A toy kitten's head sits on a hollow neck post, and this piece turns the post. It must also slip when a child twists the head, at about 0.09 N·m, so that the gears behind it survive.

Datum: neck axis, Z up, mm. The post is 16 across. The piece sits between a barb at Z -0.75, over which it is pushed from below, and a flange 19.4 across at Z 4.2. On the +Y side the post has two V grooves along Z, at 45° and 135° from X, 0.8 deep, with flanks 60° from the radius.

A drive ball, 4 across, swings 4.4 to each side along a line at Y -12. Its centre is at Z 3.5 in mid-stroke and 0.6 lower at the ends. The head then turns 20° each way. At slipping, the ball pushes with 0.09/0.012 = 7.5 N.

Stay within 18 of the axis. Sixty thousand a year.

Driving and slipping are both done by a spring clip, so I mould one piece in acetal, which bends repeatedly and runs well on the ball.

The ring is open over 60° toward +Y, which lets it spread over the barb and later over the grooves. It is 1.6 mm thick, with 0.1 mm of room round the post. A nose stands on each side of the gap. The noses have the grooves' 60° flanks: such a flat point is pushed outward when the head is forced, where a steep one would hook in.

Two cheeks, 2 mm thick and 4.3 mm apart, hold the ball with 0.15 mm on each side. As the neck turns 20°, the ball moves out from 12 to 12/cos 20° = 12.8 mm, so the cheeks run on to 15.6 mm. Near the post they stay below the flange, at Z 4.1. Only beyond its rim do they rise to 5.4 mm, to hold the ball above its centre.

The part in build123d (millimetres):

```python
"""Neck fork. A spring clip round the neck post, Z up the neck, with two cheeks for the rocker's ball. Its noses ride out of their grooves at about 0.09 N m.."""

import math
from build123d import *

def polar(r, angle):
    return Vector(r * math.cos(math.radians(angle)), r * math.sin(math.radians(angle)))


DRAFT = 0.6
PLAY = 0.1
POST_D = 16
CLIP_FROM, CLIP_TO, CLIP_D, DETENT = -0.6, 4.1, 19.4, 0.8  # the neck fork's spring clip
CLIP_NOSE_AT, CLIP_FLANK = 45, 60  # the clip's noses are flat enough not to hook into their grooves
ROCKER_Z = 12
ROCKER_DOWN = -13
ROCKER_UP = 16.5
BALL_D = 4


def rib(x0, x1, y0, y1, z0, z1, draft=DRAFT):
    """A block along Z with these sides at z0, growing by its draft toward z1."""
    grow = abs(z1 - z0) * math.tan(math.radians(draft))
    root = Face.make_rect(abs(x1 - x0) + 2 * grow, abs(y1 - y0) + 2 * grow, Plane(((x0 + x1) / 2, (y0 + y1) / 2, z1), x_dir=(1, 0, 0), z_dir=(0, 0, z0 - z1)))
    return Solid.extrude_taper(root, (0, 0, z0 - z1), draft) if draft else Solid.extrude(root, (0, 0, z0 - z1))


def clip_vees(r, blunt, reach):
    """The outlines of a clip's two noses, or of their grooves: Vs with their points at radius r, and flanks from blunt to reach."""
    return [[polar(r, at) + polar(along, at + s * CLIP_FLANK) for s, along in ((-1, blunt), (-1, reach), (1, reach), (1, blunt))] for at in (CLIP_NOSE_AT, 180 - CLIP_NOSE_AT)]


def clip_face(d, outside, detent):
    """A spring clip for a post d across with grooves detent deep: a ring that is open toward +Y, with a nose on each side of its gap."""
    with BuildSketch() as clip:
        Circle(outside / 2)
        Circle(d / 2 + PLAY, mode=Mode.SUBTRACT)
        Polygon((0, 0), polar(outside, 60), polar(outside, 120), align=None, mode=Mode.SUBTRACT)
        for vee in clip_vees(d / 2 - detent + 0.03, 0.25, (detent + PLAY) / math.cos(math.radians(CLIP_FLANK))):
            Polygon(*vee, align=None)
    return clip.face()


gap, ball = BALL_D / 2 + 0.15, ROCKER_DOWN + ROCKER_UP
with BuildPart() as fork:
    extrude(Pos(0, 0, CLIP_FROM) * clip_face(POST_D, CLIP_D, DETENT), amount=CLIP_TO - CLIP_FROM, dir=(0, 0, 1))
    for root, top in ((POST_D / 2 + 0.3, CLIP_TO), (CLIP_D / 2 + 0.2, ball + 1.9)):
        add([rib(s * gap, s * (gap + 2), -root, -ROCKER_Z - 3.6, ball - 1.4, top, 0) for s in (1, -1)])

result = fork.part
```
